In a robot's air-cooled welding torch, one piece joins the copper neck to the contact tip. It passes current, wire and shielding gas.

Distances run back from the face on which the contact tip seats.

- Contact tip: M6 thread with an 8 mm stub.
- Neck: copper tube, 12 mm outside and 6 mm inside, with an M12x1 male thread from 47 to 57 mm back. Its end face should press on this part for good contact.
- Nozzle insulator: M11x1 female thread from 24 to 37 mm back, then a 15.4 mm bore from 40 to 57 mm back.
- Gas diffuser: 9.2 mm bore from 0 to 24 mm, with an inside groove centred 14 mm back, where the gas must come out.
- A wire liner of 3.8 mm diameter runs inside to 8 mm from the seat; gas flows round it.
- 270 A continuous; hot, with spatter near by.
- 1,500 a year.

Threads at three places and a good current path point to free-cutting C360 brass, turned in one slim piece 57 mm long. I leave it bare.

The rear socket is threaded M12x1 and 10 mm deep, with a 2.5 mm run-out groove, so the tube's end reaches the flat floor and presses there. The outside steps from 15 mm at the socket to the M11x1 thread, then to 9 mm inside the diffuser.

Round all over, the piece would give a spanner no hold to pull it tight on the neck, and a loose joint would burn at 270 A. So it has two flats, 13 mm apart, on the 15 mm part from 40 to 45.5 mm back, where the metal is solid round the 5 mm bore. They stop 1.5 mm short of the socket's floor: run on to it, they would leave only 0.4 mm of brass outside the run-out groove. Toward the tip they are open, so a thicker spanner may overhang the M11x1 thread. The neck joint is tightened before the nozzle insulator goes on and covers the flats.

A 5 mm bore leaves 8.3 mm² round the liner for gas. One 2.5 mm cross hole makes two ports of 9.8 mm² together, so they do not throttle it. They lie 14 mm back, behind the 9 mm deep M6 thread. The thinnest metal is at these ports: about 44 - 10 = 34 mm², or 8 A/mm² at 270 A, over a very short length with gas passing.

The part in build123d (millimetres):

```python
"""Tip body. The contact tip seats at z = 150; the brief's distances run back from there, toward lower z."""

import math
from typing import NamedTuple
from build123d import *

FRONT = Vector(1, 0, 0)
LEFT = Vector(0, 1, 0)
UP = Vector(0, 0, 1)
CUT = Mode.SUBTRACT
PITCH = {3: 0.5, 4: 0.7, 5: 0.8, 6: 1, 8: 1.25, 10: 1.5, 12: 1.75, 16: 2}
STOCK = 3
LEAD_IN = 0.5
RAMP, RAMP_ANGLE = 2.5, 20  # the lead-in of a bore that an O-ring enters


class Holes(NamedTuple):
    """Like holes, from points on a face that looks toward out. spot: diameter and height of a counterbore above them."""
    points: list
    out: Vector
    d: float
    depth: float
    kind: str = "drilled"  # or "tapped" (blind), "tapped through", "reamed", "passage" (it ends in the drill's point)
    spot: tuple = ()
    fine: float = 0  # the pitch of a fine thread

    @property
    def pitch(self):
        return self.fine or PITCH[self.d]


class Seat(NamedTuple):
    """A stepped bore from a point on a face: (diameter, depth) for each step. stock: the metal cleared above that face."""
    at: tuple
    out: Vector
    steps: list
    stock: float = STOCK + 1
    sealed: float = 0  # the diameter of the step that an O-ring enters


class Flat(NamedTuple):
    """A milled face or pocket floor: an outline on a plane, cleared to the height stock toward out."""
    on: Plane
    out: Vector
    circles: list
    stock: float = STOCK + 1


def facing(at, out, x_dir=None):
    """The plane through a point that looks toward out."""
    return Plane(at, x_dir=x_dir or (LEFT if abs(out.X) > 1e-6 else FRONT), z_dir=out)


NECK_D = 12
NECK_END = 103


def band(circles):
    """The way of a band laid anticlockwise round circles (u, v, r): start, middle and end of the arc on each. A negative r is a hollow."""
    normals = [math.atan2(b[1] - a[1], b[0] - a[0]) - math.acos((a[2] - b[2]) / math.dist(a[:2], b[:2]))
               for a, b in zip(circles, circles[1:] + circles[:1])]
    arcs = []
    for k, (u, v, r) in enumerate(circles):
        sweep = (normals[k] - normals[k - 1]) % math.tau - (math.tau if r < 0 else 0)
        arcs.append([(u + r * math.cos(normals[k - 1] + f * sweep), v + r * math.sin(normals[k - 1] + f * sweep)) for f in (0, 0.5, 1)])
    return arcs


def outline(circles, on=Plane.XY):
    """A sketch of arcs joined by their tangents."""
    arcs = band(circles)
    with BuildSketch(on) as sketch:
        with BuildLine():
            for arc, following in zip(arcs, arcs[1:] + arcs[:1]):
                ThreePointArc(*arc)
                Line(arc[2], following[0])
        make_face()
    return sketch.sketch


def polygon(points, on=Plane.XY):
    """A sketch through points (u, v), rounded where one has a radius as well."""
    with BuildSketch(on) as sketch:
        with BuildLine():
            Polyline(*(p[:2] for p in points), close=True)
        make_face()
        for u, v, r in (p for p in points if len(p) == 3):
            fillet(sketch.vertices().sort_by_distance((u, v, 0))[0], r)
    return sketch.sketch


def turn(profile, on=Plane.XY, mode=Mode.ADD):
    """Revolves a half section (radius, height) about the plane's normal."""
    revolve(polygon(profile, Plane(on.origin, x_dir=on.x_dir, z_dir=-on.y_dir)), Axis(on.origin, on.z_dir), mode=mode)


def pad(circles, on, out, height, taper=0, mode=Mode.ADD):
    """Extrudes an outline toward out; it narrows by the draft angle taper."""
    face = outline(circles, on).face()
    extrude(face if face.normal_at().dot(out) > 0 else -face, height, taper=taper, mode=mode)


def ring(inner_d, outer_d, z0, z1):
    return [(inner_d / 2, z0), (outer_d / 2, z0), (outer_d / 2, z1), (inner_d / 2, z1)]


def cut_profile(cut):
    """The half section of what a seat or a hole takes away."""
    if isinstance(cut, Seat):
        points, top = [(0, cut.stock)], cut.stock
        for d, depth in cut.steps:
            wide, deep = (RAMP * math.tan(math.radians(RAMP_ANGLE)), RAMP) if d == cut.sealed else (LEAD_IN, LEAD_IN)
            points += [(d / 2 + wide, top), (d / 2, top - deep)] if depth and depth + top > 2 * LEAD_IN else [(d / 2, top)]
            points.append((d / 2, top := -depth))
        return points + [(0, top)]
    points = [(0, cut.spot[1]), (cut.spot[0] / 2, cut.spot[1]), (cut.spot[0] / 2, 0)] if cut.spot else [(0, 0)]
    points += [(cut.d / 2, 0), (cut.d / 2, -cut.depth)]
    if cut.kind != "tapped":
        return points + [(0, -cut.depth - 0.3 * cut.d * (cut.kind == "passage"))]
    core, bottom = (cut.d - cut.pitch) / 2, -cut.depth - 3 * cut.pitch
    return points + [(core, -cut.depth), (core, bottom), (0, bottom - 0.36 * core)]


def cutter(cut):
    with BuildPart() as tool:
        turn(cut_profile(cut), Plane.XY.rotated((0, 0, 10)))
    return tool.part


def machine(*cuts):
    """Cuts faces, seats and holes from the piece in hand."""
    for cut in cuts:
        if isinstance(cut, Flat):
            pad(cut.circles, cut.on, cut.out, cut.stock, mode=CUT)
        else:
            tool = cutter(cut)
            add([facing(at, cut.out).location * tool for at in ([cut.at] if isinstance(cut, Seat) else cut.points)], mode=CUT, clean=False)


def through(points, d, top, depth=None, kind="drilled", spot=()):
    """Holes down from the level top, at points (x, y)."""
    return Holes([Vector(*tuple(p)[:2], top) for p in points], UP, d, depth or top, kind, spot)


TIP_START = 93
TIP_COLLAR = 110
TIP_THREAD_END = 124
GAS_PORTS = 136
TIP_SEAT = 150
TIP_THREAD = 11
TIP_BODY = [(NECK_D / 2 + 0.2, TIP_START), (7.5, TIP_START), (7.5, TIP_COLLAR), (TIP_THREAD / 2, TIP_COLLAR), (TIP_THREAD / 2, TIP_THREAD_END - 1.5), (4.5, TIP_THREAD_END),
            (4.5, TIP_SEAT), (2.5, TIP_SEAT), (2.5, NECK_END), (NECK_D / 2, NECK_END), (NECK_D / 2, TIP_START + LEAD_IN)]
TIP_RELIEF = (NECK_D + 0.2, 2.5)  # the thread's run-out: diameter, width
TIP_BODY_CUTS = [through([(0, 0)], 6, TIP_SEAT, 9, "tapped"), Holes([Vector(0, 4.5, GAS_PORTS)], LEFT, 2.5, 9)]  # contact tip, gas ports
FLATS, FLATS_FROM = 13, NECK_END + 1.5  # the spanner's size; the flats start clear of the socket's run-out groove
TIP_FLATS = [Flat(Plane.YZ.offset(hand * FLATS / 2), FRONT * hand, [(-9, FLATS_FROM + 5, 5), (9, FLATS_FROM + 5, 5)], 2) for hand in (-1, 1)]

with BuildPart() as body:
    turn(TIP_BODY)
    turn(ring(0, TIP_RELIEF[0], NECK_END - TIP_RELIEF[1], NECK_END), mode=CUT)
    machine(*TIP_BODY_CUTS, *TIP_FLATS)

result = body.part
```
